Design the right-hand side rail of a tipping cart's chassis. Measure from the tub's hinge axis. The hinge bolt has a 10 mm shoulder, with a 16 mm washer and a nut on the outboard side. The tub's steel ear has its outer face 175.5 mm from the cart's middle, and the rail runs just outside it. Two cross members pass under the rail with their top faces 17 mm below the axis, one 212 to 275 mm ahead and one 363 to 413 mm ahead. The front one is 2.5 mm thick and has a notch 10.3 mm long, centred 398 mm ahead; it also has the slots in which the tub's latch catches, so its distance from the hinge matters. A ledge of the tub passes 13 mm above the axis and swings with the tub, tail down, through 73.5 degrees. Full load on level ground: 660 N up at 385 mm ahead, 1,070 N down at 238 mm. Outdoor use, 40,000 a year.

The load bends the rail with 660 N x 147 mm = 97 Nm. A 25 x 25 x 3 mm angle has about 465 mm³, which gives 210 MPa. S235 would leave almost nothing, so it is S355.

The flange points outward along the top and stops 15 mm short of the hinge. Further back it would foul the washer, and then the ledge as the tub swings. The rail ends in a flat eye reaching 11 mm above and behind the axis, inside the ledge's 13 mm. Its hole is 10.5 mm, which leaves the shoulder free after coating.

A tab 10 mm long on the lower edge drops into the front member's notch. With 0.3 mm of play it sets the distance from hinge to latch before welding, so the jig and the weld's pull matter less.

At this volume a progressive die pierces, notches and flanges it in one run. It is powder coated after welding.

The model, in OpenSCAD:

```openscad
// Right rail. x runs to the rear, y to the right from the cart's middle, z up.
// The hinge axis, from which the brief measures, lies at x = 385, z = 303.

$fn = 96;
eps = 0.01;

SIDES = [-1, 1];
FRAME_T = 2.5;
RAIL_T = 3;
BEND_R = RAIL_T; // inside radius, one thickness
PIVOT_HOLE = 10.5;
HINGE_X = 385;
HINGE_Z = 303;
DECK = 286; // top of the cross members
RAIL_Y = 176.5;
RAIL_H = 25;
RAIL_W = 25;
RAIL_FRONT = -64;
EYE_R = 11;
RAIL_TAPER = 200;
RAIL_FLANGE_END = HINGE_X - 15;
RAIL_CORNER = 8;
EYE_DROP = 14;
TAB_X = -13;
TAB_L = 10;
TAB_R = 1;
UNDER_DECK = DECK - FRAME_T;

RAIL_BEND = DECK + RAIL_H - 2 * RAIL_T - 1; // a relief between flange and eye reaches down to here
RAIL_TOP = DECK + RAIL_H;

// corners [x, z] or [x, z, radius]
RAIL_TAB = [
    [TAB_X - TAB_L / 2, DECK],
    for (s = SIDES) [TAB_X + s * TAB_L / 2, UNDER_DECK, TAB_R],
    [TAB_X + TAB_L / 2, DECK],
];
RAIL_WEB = [
    [RAIL_FRONT, RAIL_BEND],
    [RAIL_FRONT, DECK, 3],
    each RAIL_TAB,
    [RAIL_TAPER, DECK],
    [HINGE_X + EYE_R, HINGE_Z - EYE_DROP, EYE_R - 0.5],
    [HINGE_X + EYE_R, HINGE_Z + EYE_R, EYE_R - 0.5],
    [HINGE_X - EYE_R, HINGE_Z + EYE_R, 2],
    [HINGE_X - EYE_R, RAIL_BEND, 2],
];

function point(c) = [c[0], c[1]];
function unit(v) = v / norm(v);

// points of an arc with radius r that rounds the corner c between its neighbours a and b
function arc(a, c, b, r) =
    let (
        u = unit(a - c),
        v = unit(b - c),
        half = acos(u * v) / 2,
        centre = c + unit(u + v) * r / sin(half),
        from = c + u * r / tan(half) - centre,
        to = c + v * r / tan(half) - centre,
        start = atan2(from[1], from[0]),
        sweep = sign(cross(from, to)) * (180 - 2 * half),
        steps = ceil($fn / 4)
    )
    [for (i = [0 : steps])
        let (angle = start + sweep * i / steps)
        centre + r * [cos(angle), sin(angle)]];

// polygon whose corners may carry a radius as third value
module rounded_polygon(corners) {
    n = len(corners);
    polygon([
        for (i = [0 : n - 1])
            let (c = corners[i])
            each len(c) == 3
                ? arc(point(corners[(i + n - 1) % n]), point(c), point(corners[(i + 1) % n]), c[2])
                : [c]
    ]);
}

// web with the eye for the hinge
module web() {
    translate([0, RAIL_Y + RAIL_T, 0])
        rotate([90, 0, 0])
            linear_extrude(RAIL_T)
                difference() {
                    rounded_polygon(RAIL_WEB);
                    translate([HINGE_X, HINGE_Z])
                        circle(d = PIVOT_HOLE);
                }
}

// bend and top flange
module flange() {
    intersection() {
        // section, sunk into the web by eps
        translate([RAIL_FRONT - eps, 0, 0])
            rotate([90, 0, 90])
                linear_extrude(RAIL_FLANGE_END - RAIL_FRONT + 2 * eps)
                    rounded_polygon([
                        [RAIL_Y + RAIL_T, RAIL_BEND - eps],
                        [RAIL_Y, RAIL_BEND - eps],
                        [RAIL_Y, RAIL_TOP, RAIL_T + BEND_R],
                        [RAIL_Y + RAIL_W + eps, RAIL_TOP],
                        [RAIL_Y + RAIL_W + eps, RAIL_TOP - RAIL_T],
                        [RAIL_Y + RAIL_T, RAIL_TOP - RAIL_T, BEND_R],
                    ]);

        // outline from above
        translate([0, 0, RAIL_BEND - 1])
            linear_extrude(RAIL_TOP - RAIL_BEND + 2)
                rounded_polygon([
                    [RAIL_FRONT, RAIL_Y - eps],
                    [RAIL_FLANGE_END, RAIL_Y - eps],
                    [RAIL_FLANGE_END, RAIL_Y + RAIL_W, RAIL_CORNER],
                    [RAIL_FRONT, RAIL_Y + RAIL_W, RAIL_CORNER],
                ]);
    }
}

union() {
    web();
    flange();
}
```
